This half of a plush walking toy's gear case carries the drive and the left legs, and closes against the right half at z = 0; 100,000 are needed a year, for floors with fluff. From the 3.5 mm wheel axle (x rearward, y up, z outward), 2 mm idler pins stand at 9.75, 20.25 and 30.75 mm and an 8 mm crank journal at 45 mm, on a line rising 53°; 18 mm leg sleeves turn at (−7, 64) and (74, 80), each loading its bearing with 470 N, and their 15 × 9 mm levers, from z 8.4 outward, swing between 52° and 83° in front, where a second lever stands opposite on the same sleeve, and −126° and −95° behind, and must stop within 2° beyond. A cover closes over the levers, a keyed leash plug enters a 12 × 8 mm socket 20 mm deep at x 28 to 40 from y 112 and bears 50 N, and a stuffed head with a 42 mm opening sits forward of (−34, 65), on an axis falling 9°.

One piece has to hold every axis in line, so I mould it in ABS with all its bearings in the same tool. Parting on the middle plane leaves half of the leash socket open to the pull, so it needs no slide. Draft narrows the socket's mouth to 11.8 mm, so the plug is to be 11.6 × 7.8 mm, with 1.3 × 2.2 mm cut from its front left corner to clear the key, and a catch that springs past the ridge in the rear wall.

Walls are 1.8 mm and the side 1.5 mm. The axle runs in a 3.7 mm bore, and the idler pins sit in blind bosses that keep fluff out. The leg bearings are rings 3.8 mm long, bored 18.2 mm: 470 N over 18 × 3.8 mm is about 7 MPa.

Pegs of 7 mm stand 1.5° beyond each lever's swing and are cored from inside against sink marks. A hollow horn, 16 mm high, reaches into the head.

Eight bosses take the screws from the right half and stand 1 mm proud as spigots, which locate it. A 1.2 mm lip seals the joint. Five posts outside carry the cover, and a ledge inside its rim takes sideways thrust.

The part in build123d (millimetres):

```python
"""Left chassis."""

import math
from functools import cache
from itertools import accumulate
from build123d import *

TILT = 9  # the housing is level on the leash, and sits back on the hind paws by this much
DRAFT, FINE_DRAFT, CORNER_R = 1, 0.6, 0.6
PLAY = 0.2
END_PLAY = 0.3
WHEEL_D = 44
WHEEL_HUB_D = 7
AXLE_D = 3.5
COLLAR_T = 1.3
MODULE = 0.75
PINION_TEETH, IDLER_TEETH, CRANK_TEETH = 12, 14, 24
PINION_W = 5
IDLER_W = 4.4
IDLER_BOSS_D = 5
IDLER_PIN_D = 2
IDLER_PIN_L = 12
ARM_ANGLE, ARM_R = 53, 14
TRAIN = (PINION_TEETH, IDLER_TEETH, IDLER_TEETH, IDLER_TEETH, CRANK_TEETH)


def polar(r, angle):
    return Vector(r * math.cos(math.radians(angle)), r * math.sin(math.radians(angle)))


*IDLERS_AT, CRANK_AT = (polar(r, ARM_ANGLE) for r in accumulate(MODULE * (a + b) / 2 for a, b in zip(TRAIN, TRAIN[1:])))
HOUSING = [(22, 21, 3), (53, 21, 4), (58, 27, 4), (85, 27, 3), (88, 60, 20), (88, 95, 14), (-23, 89, 16), (-23, 47, 8), (13, 27, 6)]
CHASSIS_W, WALL, FLOOR, LIP_W, LIP_H = 8, 1.8, 1.5, 0.8, 1.2  # of each half
COVER_WALL = 1.5
LEDGE_W, LEDGE_X = 1.2, -15  # the ledge inside each cover's rim takes the thrust of a bent leg; it ends short of the shoulder's lever
BLOCK_X, BLOCK_L, BLOCK_TOP = 23, 30, 112
SOCKET_X, SOCKET_L, SOCKET_W, SOCKET_DEEP, SOCKET_WALL = 28, 12, 8, 20, 2  # for the keyed plug of the leash, an accessory that is left out
FIN = [(84, 33, 0), (106, 45, 2), (106, 53, 0.5), (111, 53, 0.8), (105, 67, 1), (102, 66, 1), (102, 48, 1.5), (85, 42, 0)]
FIN_T = 6
RIB_T, RIBS = 1.2, [((44, 22), (44, 91)), ((2, 59), (87, 59)), ((3, 34), (3, 59))]  # the last backs the cover's post behind the shoulder
SCREW_L = 8
PILOT_D = 2.1
CLEAR_D = 2.8
BOSS_D = 5.5
WELL_D, WELL_BOSS_D, SEAT_T, SPIGOT_H = 5.6, 8.6, 1.8, 1
CHASSIS_SCREWS = [polar(-9.7, ARM_ANGLE), (44, 28), (76, 36), (52, 82), (-6, 47), (10, 82), (46, 103)]
COVER_SCREWS = [(58, 46), (5, 54.5), (60, 85), (80, 50), (-18, 74)]  # two flank each leg's bearing, so that a bent leg can't prise the cover off
POST_Z = 14.6
SHOULDER_AT, HIP_AT = Vector(-7, 64), Vector(74, 80)
THROW, LEVER, LINK_L, ROD_L = 4, 15, 42.2, 71.3
STOP_GAP, STOP_D, STOP_CORE_D = 1.5, 7, 4  # the pegs stand this many degrees beyond the swing, so that a forced leg meets them within the linkage's play
JOURNAL_D = 8
JOURNAL_Z = 5.9
EYE_D = 9
LEVER_Z = 8.4
LINK_Z = 11.2
HUB_D = 18
BEARING_D = 21.2
BEARING_Z = 4.5
NECK_Y = 91
HORN_X, HORN_W = -40, 16  # a box as wide as the chassis, screwed at its tip
INNER_Z = CHASSIS_W - FLOOR
NECK_IN_HOUSING = Rot(0, 0, TILT) * Pos(0, NECK_Y - WHEEL_D / 2)


def lean(height, draft=DRAFT):
    return abs(height) * math.tan(math.radians(draft))


def outline(corners):
    """A sketch through corners (x, y, radius)."""
    with BuildSketch() as sketch:
        with BuildLine():
            Polyline(*[c[:2] for c in corners], close=True)
        make_face()
        for x, y, r in corners:
            if r:
                fillet(sketch.vertices().sort_by_distance((x, y))[0], r)
    face = sketch.face()
    return face if face.normal_at().Z > 0 else -face


def inset(face, amount):
    return Face(face.outer_wire().offset_2d(-amount))


def post(d, root, tip, draft=DRAFT, mode=Mode.ADD):
    """A boss, or a hole, of diameter d at z = root that narrows toward z = tip."""
    start = Plane((0, 0, root), x_dir=(1, 0, 0), z_dir=(0, 0, tip - root))
    height = abs(tip - root)
    add(Solid.make_cone(d / 2, d / 2 - lean(height, draft), height, start) if draft else Solid.make_cylinder(d / 2, height, start), mode=mode)


def bore(d, start, end, lead_in=0.3, draft=0):
    """A hole from z = start to z = end, with a chamfer at its mouth."""
    post(d, start, end, draft, Mode.SUBTRACT)
    if lead_in:
        post(d + 2 * lead_in, start, start + math.copysign(lead_in + lean(2 * lead_in, draft), end - start), 45, Mode.SUBTRACT)


def raise_up(face, root, tip, draft=DRAFT, mode=Mode.ADD):
    """The face drawn from z = root to z = tip, narrowing by the draft."""
    face = Pos(0, 0, root) * face
    extrude(face if face.normal_at().Z * (tip - root) > 0 else -face, abs(tip - root), taper=draft, mode=mode)


def strip(a, b, width):
    """A rectangle from a to b."""
    a, b = Vector(a), Vector(b)
    return Pos((a + b) / 2) * Rot(0, 0, heading(a, b)) * Face.make_rect((b - a).length, width)


def heading(a, b):
    return math.degrees(math.atan2(b.Y - a.Y, b.X - a.X))


def round_floor(part, z, r):
    """Rounds the inside corner between a room's floor at z and its wall."""
    fillet(part.faces().filter_by(Plane.XY).filter_by_position(Axis.Z, z - 0.01, z + 0.01)[0].outer_wire().edges(), r)


@cache
def chassis_outline():
    with BuildSketch() as sketch:
        add(outline(HOUSING))
        housing_corners = sketch.vertices()
        with Locations(NECK_IN_HOUSING * Pos(HORN_X / 2, 0)):
            horn = SlotCenterToCenter(-HORN_X, HORN_W)
        with Locations(Pos(CRANK_AT / 2) * Rot(0, 0, ARM_ANGLE)):
            SlotCenterToCenter(CRANK_AT.length, 2 * ARM_R)
        add(outline([(BLOCK_X, HIP_AT.Y, 0), (BLOCK_X + BLOCK_L, HIP_AT.Y, 0), (BLOCK_X + BLOCK_L, BLOCK_TOP, 1), (BLOCK_X, BLOCK_TOP, 1)]))
        fillet([v for v in sketch.vertices() if HOUSING[0][1] - 0.1 < v.Y < BLOCK_TOP - 2 and min(v.distance_to(c) for c in housing_corners + horn.vertices()) > 0.1], 1)
    return sketch.face()


def socket_mouth():
    return strip((SOCKET_X + SOCKET_L / 2, BLOCK_TOP - 2 * WALL), (SOCKET_X + SOCKET_L / 2, BLOCK_TOP + 1), SOCKET_L)


def chassis_screws():
    return [*CHASSIS_SCREWS, (NECK_IN_HOUSING * Pos(HORN_X, 0)).position]


def stop_pegs():
    """Two at each leg, either side of the lever that carries the coupling rod; they meet its straight flanks."""
    aside = STOP_GAP + math.degrees(math.asin((EYE_D + STOP_D) / 2 / LEVER))
    return [pivot + polar(LEVER, end + way * aside) for pivot, pin in ((SHOULDER_AT, 2), (HIP_AT, 3)) for end, way in zip(stroke(pin, pivot), (-1, 1))]


def cover_outline():
    return inset(outline(HOUSING), lean(CHASSIS_W))


def knee(pivot, pin, length):
    """Where a link of this length from pin meets the lever below pivot."""
    far = (pin - pivot).length
    spread = math.degrees(math.acos((LEVER ** 2 + far ** 2 - length ** 2) / (2 * LEVER * far)))
    return min((pivot + polar(LEVER, heading(pivot, pin) + way * spread) for way in (1, -1)), key=lambda p: p.Y)


def linkage(crank):
    """One side's four pins: on the crank, below and above the shoulder, below the hip."""
    pin = CRANK_AT + polar(THROW, crank)
    below = knee(SHOULDER_AT, pin, LINK_L)
    above = SHOULDER_AT * 2 - below
    return pin, below, above, knee(HIP_AT, above, ROD_L)


def stroke(pin, pivot):
    """The least and the most heading of a lever, over a turn of the crank."""
    headings = [heading(pivot, linkage(angle)[pin]) for angle in range(360)]
    return min(headings), max(headings)


has_pilots = True

floor, boss_z = BLOCK_TOP - SOCKET_DEEP, PINION_W / 2 + COLLAR_T + PLAY
with BuildPart() as half:
    raise_up(chassis_outline(), 0, CHASSIS_W)
    chamfer(half.faces().sort_by(Axis.Z)[-1].edges(), 0.5)
    raise_up(outline(FIN), 0, FIN_T / 2)
    raise_up(inset(chassis_outline(), WALL), 0, INNER_Z, mode=Mode.SUBTRACT)
    round_floor(half, INNER_Z, CORNER_R)
    for a, b in RIBS:
        raise_up(strip(a, b, RIB_T), INNER_Z, BEARING_Z, FINE_DRAFT)
    # Leash socket: two walls and a floor, two rails, a key in one corner and a ridge for the plug's catch
    for x in (SOCKET_X - SOCKET_WALL / 2, SOCKET_X + SOCKET_L + SOCKET_WALL / 2):
        raise_up(strip((x, floor - 1), (x, BLOCK_TOP - 1), SOCKET_WALL), INNER_Z, 0)
    raise_up(strip((BLOCK_X + 1, floor - WALL / 2), (BLOCK_X + BLOCK_L + 1, floor - WALL / 2), WALL), INNER_Z, 0)
    for x in (SOCKET_X + SOCKET_L / 3, SOCKET_X + SOCKET_L * 2 / 3):
        raise_up(strip((x, floor - 1), (x, BLOCK_TOP - 1), RIB_T), INNER_Z, SOCKET_W / 2, 0)
    with Locations((SOCKET_X + SOCKET_L + 0.4, floor + 6)):
        post(2, INNER_Z, 0)
    if has_pilots:
        raise_up(strip((SOCKET_X, floor - 1), (SOCKET_X, BLOCK_TOP - 2 * WALL), 2 * RIB_T), INNER_Z, SOCKET_W / 4)
    # Bearings of the axle, the idlers, the cranks and the rockers
    post(WHEEL_HUB_D, INNER_Z, boss_z)
    bore(AXLE_D + PLAY, boss_z, CHASSIS_W)
    with Locations(*IDLERS_AT):
        post(IDLER_BOSS_D, INNER_Z, IDLER_W / 2 + PLAY)
        bore(IDLER_PIN_D + PLAY / 2, IDLER_W / 2 + PLAY, IDLER_PIN_L / 2 + PLAY)
    with Locations(CRANK_AT):
        post(JOURNAL_D + 2 * WALL, INNER_Z, JOURNAL_Z, 0)
        bore(JOURNAL_D + PLAY, CHASSIS_W, JOURNAL_Z)
    with Locations(SHOULDER_AT, HIP_AT):
        post(BEARING_D, INNER_Z, BEARING_Z)
        post(BEARING_D, CHASSIS_W, LEVER_Z - 0.1, 0)
        bore(HUB_D + PLAY, LEVER_Z - 0.1, BEARING_Z, draft=FINE_DRAFT)
    # The legs' stops, cored from the inside, and the cover's posts and ledge
    with Locations(*stop_pegs()):
        post(STOP_D, CHASSIS_W, LINK_Z - END_PLAY)
        post(STOP_CORE_D, INNER_Z, LINK_Z - END_PLAY - FLOOR, mode=Mode.SUBTRACT)
    with Locations(*COVER_SCREWS):
        post(BOSS_D, CHASSIS_W, POST_Z)
        bore(PILOT_D, POST_Z, INNER_Z, draft=FINE_DRAFT)
    ledge = inset(cover_outline(), COVER_WALL + PLAY / 2) - inset(cover_outline(), COVER_WALL + PLAY / 2 + LEDGE_W) - strip((LEDGE_X, 50), (LEDGE_X - 20, 50), 30)
    raise_up(ledge.face(), CHASSIS_W, CHASSIS_W + LIP_H, 0)
    # The joint between the halves: screws from the right through spigoted bosses, and a lip all round
    with Locations(*chassis_screws()):
        if has_pilots:
            post(BOSS_D, INNER_Z, -SPIGOT_H)
            bore(PILOT_D, -SPIGOT_H, SCREW_L - SEAT_T - SPIGOT_H + 0.7, draft=FINE_DRAFT)
        else:
            post(WELL_BOSS_D, INNER_Z, 0)
            post(WELL_D, CHASSIS_W, SPIGOT_H + SEAT_T, mode=Mode.SUBTRACT)
            bore(BOSS_D - PLAY / 2, 0, SPIGOT_H)
            bore(CLEAR_D, SPIGOT_H + SEAT_T, SPIGOT_H, 0)
    lip = inset(chassis_outline(), WALL - LIP_W - 0.1 * (not has_pilots)) - inset(chassis_outline(), WALL + 0.1 * (not has_pilots))
    raise_up(lip.face(), 0, -LIP_H if has_pilots else LIP_H + 0.1, 0, Mode.ADD if has_pilots else Mode.SUBTRACT)
    raise_up(socket_mouth(), -LIP_H, SOCKET_W / 2, mode=Mode.SUBTRACT)

result = half.part
```
